The tool flange of a robot's wrist is turned by this gear. 1,000 a year.

Datum: the flange bearing's inner ring, 60 mm bore; distances run back from it.
- Shaft seat: Ø56.08, from 0 to 41 mm, shared with the second gear below. The gear must press the ring home and carry 36 N m.
- Pinion: module 1, 19 teeth, 57 mm off the axis, from 27.5 to 41 mm; ratio 5:1.
- Lip seal 65 x 80 x 8 running from 18 to 26 mm.
- Gear case: Ø100, from 27 to 45 mm.
- A second gear, 3.8 mm thick, with the same teeth lies against the back, from 36 mm, and takes up backlash. On a 78 mm circle it has four M4 shoulder screws, a 3 mm setting pin, which is drawn out once the teeth mesh, and four springs, Ø5, 15 N/mm, 12.5 mm long free and 10.5 fitted, sunk half in each gear.
- Runs in grease.

With 19 teeth on the pinion, 5:1 means 95 here, 97 mm across the tips. The face is 8 mm wide, from 28 to 36 mm, which leaves room behind for the thin gear and its screw heads.

The springs press the teeth against the pinion with 4 x 30 N x 39 mm = 4.7 N m, which adds to the load in one direction. At the peak a tooth then carries 40.7 N m / 47.5 mm = 857 N. Over 8 mm that is about 243 MPa at the root, so the gear is hobbed in tempered 42CrMo4 and its teeth are induction hardened.

Teeth, seal track and bearing clamp are one piece. A Ø65 hub runs forward to the bearing; its outside is ground for the seal, and its end presses on the inner ring. The bore is ground to 56 mm and gripped by the 0.08 mm press fit alone.

The back face has four M4 holes tapped through, a 3 mm pin hole and four pockets, 2.6 mm deep. Each pocket is as long as the free spring and bears on one end of it, so the springs push the two gears apart in rotation.

CAD program (CadQuery, mm):

```python
"""Output gear. z runs forward along its axis; the bearing's inner ring starts at z = 124, so a distance back from it is 124 - z."""

import math
import cadquery as cq


def spur_outline(module, teeth, backlash, plane):
    """Involute teeth of 20 degrees, one of them centred on +x."""
    pitch = module * teeth / 2
    base, tip, root = pitch * math.cos(math.radians(20)), pitch + module, pitch - 1.25 * module
    involute = lambda r: math.tan(math.acos(min(base / r, 1))) - math.acos(min(base / r, 1))
    half = lambda r: (math.pi * module / 2 - backlash) / (2 * pitch) + involute(pitch) - involute(r)
    radii = [root + (tip - root) * k / 4 for k in range(5)]
    at = lambda r, angle: (r * math.cos(angle), r * math.sin(angle))
    step = math.tau / teeth
    profile = plane.moveTo(*at(root, -half(root)))
    for k in range(teeth):
        mid = step * k
        rise, fall = [at(r, mid - half(r)) for r in radii], [at(r, mid + half(r)) for r in radii[::-1]]
        profile = (
            profile.spline(rise[1:], includeCurrent=True)
            .threePointArc(at(tip, mid), fall[0])
            .spline(fall[1:], includeCurrent=True)
            .threePointArc(at(root, mid + step / 2), at(root, mid + step - half(root)))
        )
    return profile.close()


OUTPUT_SEAL = (65, 80, 8)
J6_MODULE = 1
J6_GEAR_TEETH = 95
J6_BACKLASH = 0.04
J6_GEAR_FACE = (88, 96)
GEAR_SEAT = 56
J6_BEARING_AT = 124
SCISSOR_CIRCLE, SCISSOR_SPRING = 78, (0.9, 5, 12.5, 10.5)  # wire, outside, free and fitted length
BACKLASH_SCREW = 4
SETTING_PIN = 3
J6_GEAR_THICK = J6_GEAR_FACE[1] - J6_GEAR_FACE[0]


def spring_pockets():
    """In one of the scissor gears; each is as long as the free spring, and bears on one end of it."""
    _, outside, free, fitted = SCISSOR_SPRING
    deep, half = outside / 2 + 0.1, outside / 2 + 1.5
    pocket = (
        cq.Workplane("XY")
        .box(2 * half, free, deep, centered=(True, True, False))
        .edges("|Z")
        .fillet(1.6)
        .translate((SCISSOR_CIRCLE / 2, (free - fitted) / 2, J6_GEAR_FACE[0]))
    )
    return [pocket.rotate((0, 0, 0), (0, 0, 1), 20 + 90 * k) for k in range(4)]


back = cq.Workplane("XY", origin=(0, 0, J6_GEAR_FACE[0]))

hub = (
    cq.Workplane("XY", origin=(0, 0, J6_GEAR_FACE[1]))
    .circle(OUTPUT_SEAL[0] / 2)
    .extrude(J6_BEARING_AT - J6_GEAR_FACE[1])
    .faces(">Z")
    .chamfer(0.8)
)

gear = (
    spur_outline(J6_MODULE, J6_GEAR_TEETH, J6_BACKLASH, back)
    .extrude(J6_GEAR_THICK)
    .union(hub)
    .faces(">Z")
    .workplane(origin=(0, 0, J6_BEARING_AT))
    .hole(GEAR_SEAT)
    .edges(cq.selectors.RadiusNthSelector(0))
    .chamfer(0.5)
)

screw_holes = (
    cq.Workplane("XY", origin=(0, 0, J6_GEAR_FACE[0]))
    .polarArray(SCISSOR_CIRCLE / 2, 65, 360, 4)
    .circle(BACKLASH_SCREW / 2)
    .extrude(J6_GEAR_THICK)
)
pin_hole = (
    cq.Workplane("XY", origin=(0, 0, J6_GEAR_FACE[0]))
    .center(0, -SCISSOR_CIRCLE / 2)
    .circle(SETTING_PIN / 2)
    .extrude(J6_GEAR_THICK)
)

gear = gear.cut(screw_holes).cut(pin_hole)
for pocket in spring_pockets():
    gear = gear.cut(pocket)

result = gear
```
